- The roof of a gripper's body, between two swinging jaws. Heights are from the body's rim.
- Opening to close: a circle of radius 24.6 mm cut off by flat walls at x ±16.8. Those walls are about 1.6 mm thick at the top, and the jaw arms' slots lie just outside them, from x ±18.5.
- Three spacers inside the body end 8.1 mm below the rim, at radius 20.9 mm and 56, 124 and 287°. A 2.2 mm thread-forming screw rises 6.7 mm out of each. These screws also hold the motor's plate.
- The motor's flat top lies 0.6 mm below the rim, with a corner at x 14.5, y −15.5.
- Gripped work hangs above: stay under 12 mm high in the middle. At the front and back edges the jaws' cross-bars pass 4 mm above the rim.
- Knocks from dropped classroom parts; indoors; 3,000 a year.

A shallow dome suits the room: 7.6 mm high in the middle, falling to nothing at the front and back where the jaws' bars pass. Moulded in ABS with a 1.6 mm wall, it still clears the motor's corner. With a plug all the way round, the edge behind each side flat would be 3.1 mm of solid plastic, nearly twice the wall, and would sink where it shows. So the plug is left out between y ±12 on both sides and the hollow widens there to x ±16.85, which brings that edge down to 1.6 mm. Nearer the corners, where the roof runs out, it is about 2 mm at its thickest.

Two flats at x ±18.45 stand on the body's inner walls and stay out of the arms' slots. Elsewhere the edge drops into the round opening. A plug 1.4 mm deep with 0.12 mm play locates it, and the gate goes there, where it can't be seen.

Three bosses hang down to meet the spacers. The screws then squeeze a solid column of plate, spacer and boss, and don't pull the roof's skin down. The pilot holes are 8.7 mm deep, so the 6.7 mm of screw never bottoms. The tool opens straight up and down, with no slides.

The model, in build123d:

```python
"""Dome. Heights here count from the gripper's underside, so the body's rim is at z = 51.4 (RIM_Z)."""

import math
from build123d import *

DRAFT = 0.6  # degrees, on moulded walls
SLOPE = math.tan(math.radians(DRAFT))
UP = (Align.CENTER, Align.CENTER, Align.MIN)
RIM_Z = 51.4
WALL = 1.8
BOSS_D = 4.6
PILOT_D = 1.75
CARRIER_SCREW_R, CARRIER_SCREW_ANGLES = 20.9, (56, 124, 287)
PIVOT_Z = 43.3
SLOT_IN = 18.55
CHEEK_X = SLOT_IN - WALL  # inside of the slots' inner walls
DOME_TOP, DOME_BASE_R, DOME_HALF = 59.0, 24.5, 18.45
DOME_R = (DOME_BASE_R**2 + (DOME_TOP - RIM_Z) ** 2) / (2 * (DOME_TOP - RIM_Z))
DOME_T, DOME_PLUG_H, DOME_PLUG_GAP, DOME_PLAY = 1.6, 1.4, 24.0, 0.12  # the gap: the length of each side that has no plug


def polar(radius, angle):
    return radius * math.cos(math.radians(angle)), radius * math.sin(math.radians(angle))


CARRIER_SCREWS = [polar(CARRIER_SCREW_R, a) for a in CARRIER_SCREW_ANGLES]

centre_z, plug_z = DOME_TOP - DOME_R, RIM_Z - DOME_PLUG_H
plug_half = CHEEK_X + (RIM_Z - PIVOT_Z) * SLOPE - DOME_PLAY
with BuildPart() as room:
    with BuildSketch(Plane.XY.offset(plug_z)):
        Circle(DOME_BASE_R - DOME_T)
        Rectangle(2 * (plug_half - 1.3), 2 * DOME_R, mode=Mode.INTERSECT)
    extrude(amount=DOME_TOP - plug_z, taper=2)
    with BuildSketch(Plane.XY.offset(plug_z)):  # wider behind the flats: it takes the plug away there and keeps the wall even
        Rectangle(2 * (DOME_HALF - DOME_T), DOME_PLUG_GAP)
    extrude(amount=DOME_TOP - plug_z, taper=DRAFT)
    with Locations((0, 0, centre_z)):
        Sphere(DOME_R - DOME_T, mode=Mode.INTERSECT)
with BuildPart() as bosses:
    with Locations(*[(x, y, PIVOT_Z) for x, y in CARRIER_SCREWS]):
        Cone(BOSS_D / 2 - 0.2, BOSS_D / 2, DOME_TOP - PIVOT_Z, align=UP)
    with Locations((0, 0, centre_z)):
        Sphere(DOME_R - DOME_T / 2, mode=Mode.INTERSECT)
with BuildPart() as dome:
    with BuildSketch(Plane.XZ):
        with BuildLine():
            Polyline((0, DOME_TOP), (0, RIM_Z), (DOME_BASE_R, RIM_Z))
            TangentArc((0, DOME_TOP), (DOME_BASE_R, RIM_Z), tangent=(1, 0))
        make_face()
    revolve(axis=Axis.Z)
    with BuildSketch(Plane.XY.offset(RIM_Z)):  # flats stand on the slots' inner walls
        Rectangle(2 * DOME_HALF, 2 * DOME_R)
    extrude(amount=DOME_TOP - RIM_Z + 1, taper=DRAFT, mode=Mode.INTERSECT)
    with BuildSketch(Plane.XY.offset(RIM_Z)):
        Circle(DOME_BASE_R)
        Rectangle(2 * plug_half, 2 * DOME_R, mode=Mode.INTERSECT)
    extrude(amount=-DOME_PLUG_H, taper=3)
    add(room.part, mode=Mode.SUBTRACT)
    add(bosses.part)
    with Locations(*[(x, y, PIVOT_Z) for x, y in CARRIER_SCREWS]):
        Cone(PILOT_D / 2, PILOT_D / 2 - 0.08, RIM_Z + 0.6 - PIVOT_Z, align=UP, mode=Mode.SUBTRACT)

result = dome.part
```
